Design the piece that joins a robot's left column to its head. Datum: column axis and pipe end. The pipe is 56 x 2 mm, with 4.2 mm holes fore and aft, 8 mm down. The head's beam lies 4 mm above the pipe end, with 4.5 mm holes 89 mm inboard on the axis line and 37 mm inboard, 24 mm before and behind. A rear panel's face is 34 mm back, its M4 screw 63 mm inboard and 3 mm down. A kit beam lies against the front, 34 mm ahead, on 4.8 mm friction pins 19 mm outboard and 21 inboard, 7 mm down; another pin enters from below, 33 mm outboard and 26 back. Leads need the space beyond 105 mm inboard. The head puts 50 N on it, 202 mm before or behind the axis. Five a year.

So many faces and holes in one piece, five times a year, call for a print: PETG, 143 x 68 x 21 mm, made on its top with the socket upward.

The socket is 56.8 mm wide and 17 mm deep, under a 4 mm roof that rests on the pipe. The head's load would tip it off, so an M4 x 65 screw enters an insert at the back, crosses both pipe walls and ends in a blind hole in the front wall. It holds 50 × 174 / 54 = 161 N, or 20 MPa on the 2 mm pipe wall.

Heat-set inserts take the three head screws and the panel screw, because printed threads would wear. The pin seats are reamed to 4.72 mm, tight for 4.8 mm slit pins; the front pair goes through one bushed jig plate, since the kit's pitch allows little error. A 32 x 46 mm window opens the inboard arm.

The part in CadQuery (millimetres):

```python
"""Left cap, the way up that it is fitted. x = y = 0 is the column's axis, z = 0 the cap's underside, 17 mm below the pipe end; +x points inboard, +y back.
Places in the constants count from the robot's middle and the floor."""

from math import radians, tan
import cadquery as cq

CLEAR = {2.2: 2.5, 3: 3.4, 4: 4.5, 5: 5.5}  # clearance holes
INSERT_HOLE = {3: 4, 4: 5}  # slim heat-set inserts as stocked, for a hole of d + 1
COLUMN_X = 115
COLUMN_D = 56
COLUMN_TOP = 827
BEAM_X, BEAM_GAP, BEAM_Y = 153, 10, 34  # the cap's outer end and inner end, from the robot's middle, and its half depth
BEAM_WINDOW, BEAM_WINDOW_X = (32, 46), 52
PANEL_TOP = 831
RIB_SCREW_X = 52
RIB_Z = (230, 597, 824)
CAP_H = 21
CAP_PLAY = 0.4
CAP_PIN_Z = 819
HEAD_SCREW_AT = [(26, 0), (78, -24), (78, 24)]
CAP_SCREW_L, CAP_TIP_ROOM = 65, 1  # the screw crosses both walls of the pipe, and ends in a blind hole in the cap's front wall
KIT_PITCH = 8
KIT_X = -158
KIT_Z = 820
KIT_CAP_PINS = (3, 8)
KIT_BLOCK_AT = (148, 26)
KIT_SEAT, KIT_SEAT_DEPTH = 4.72, KIT_PITCH + 0.5  # reamed tight for the slit friction pins
CAP_Z = PANEL_TOP - CAP_H
DOWN = (0, 0, -1)
FRONT = (0, -1, 0)


def seat(x, y, z, way):
    """A place whose z axis points that way."""
    return cq.Location(cq.Plane(origin=(x, y, z), xDir=(1, 0, 0), normal=way))


def turned(*corners):
    """A round piece about z, from the (radius, z) corners of its half section."""
    return cq.Workplane("XZ").polyline(corners).close().revolve(360, (0, 0, 0), (0, 1, 0))


def drilled(d, depth):
    """A blind hole down from z = 0, with the drill's point."""
    return turned((0, 0), (d / 2, 0), (d / 2, -depth), (0, -depth - d / 2 * tan(radians(20))))


def beam(side):
    """The cap's block with its window, about its column."""
    window = (
        cq.Workplane("XY")
        .center(side * (BEAM_WINDOW_X - COLUMN_X), 0)
        .rect(*BEAM_WINDOW)
        .extrude(CAP_H)
        .edges("|Z")
        .fillet(5)
    )
    return (
        cq.Workplane("XY")
        .center(side * ((BEAM_X + BEAM_GAP) / 2 - COLUMN_X), 0)
        .rect(BEAM_X - BEAM_GAP, 2 * BEAM_Y)
        .extrude(CAP_H)
        .edges("|Z")
        .fillet(3)
        .cut(window)
    )


side = -1
bore = COLUMN_D / 2 + CAP_PLAY

result = (
    beam(side)
    .cut(turned((0, 0), (bore + 1, 0), (bore, 1), (bore, COLUMN_TOP - CAP_Z), (0, COLUMN_TOP - CAP_Z)))
    .copyWorkplane(cq.Workplane("XY", origin=(0, 0, CAP_H)))
    .pushPoints([(side * (x - COLUMN_X), y) for x, y in HEAD_SCREW_AT])
    .hole(INSERT_HOLE[4], 12)
    .copyWorkplane(cq.Workplane("ZX", origin=(0, BEAM_Y, 0)))
    .pushPoints([(RIB_Z[2] - CAP_Z, side * (RIB_SCREW_X - COLUMN_X)), (CAP_PIN_Z - CAP_Z, 0)])
    .hole(INSERT_HOLE[4], 8)
)

cap_screw = (
    cq.Workplane("XZ")
    .center(0, CAP_PIN_Z - CAP_Z)
    .circle(CLEAR[4] / 2)
    .extrude(CAP_SCREW_L + CAP_TIP_ROOM - BEAM_Y)
)
result = result.cut(cap_screw)

# Where the kit's pins go into the cap
kit_seats = [seat(KIT_X + k * KIT_PITCH + COLUMN_X, -BEAM_Y, KIT_Z - CAP_Z, FRONT) for k in KIT_CAP_PINS]
kit_seats.append(seat(side * (KIT_BLOCK_AT[0] - COLUMN_X), KIT_BLOCK_AT[1], 0, DOWN))
pin_hole = drilled(KIT_SEAT, KIT_SEAT_DEPTH).val()
for place in kit_seats:
    result = result.cut(cq.Workplane(obj=pin_hole.moved(place)))
```
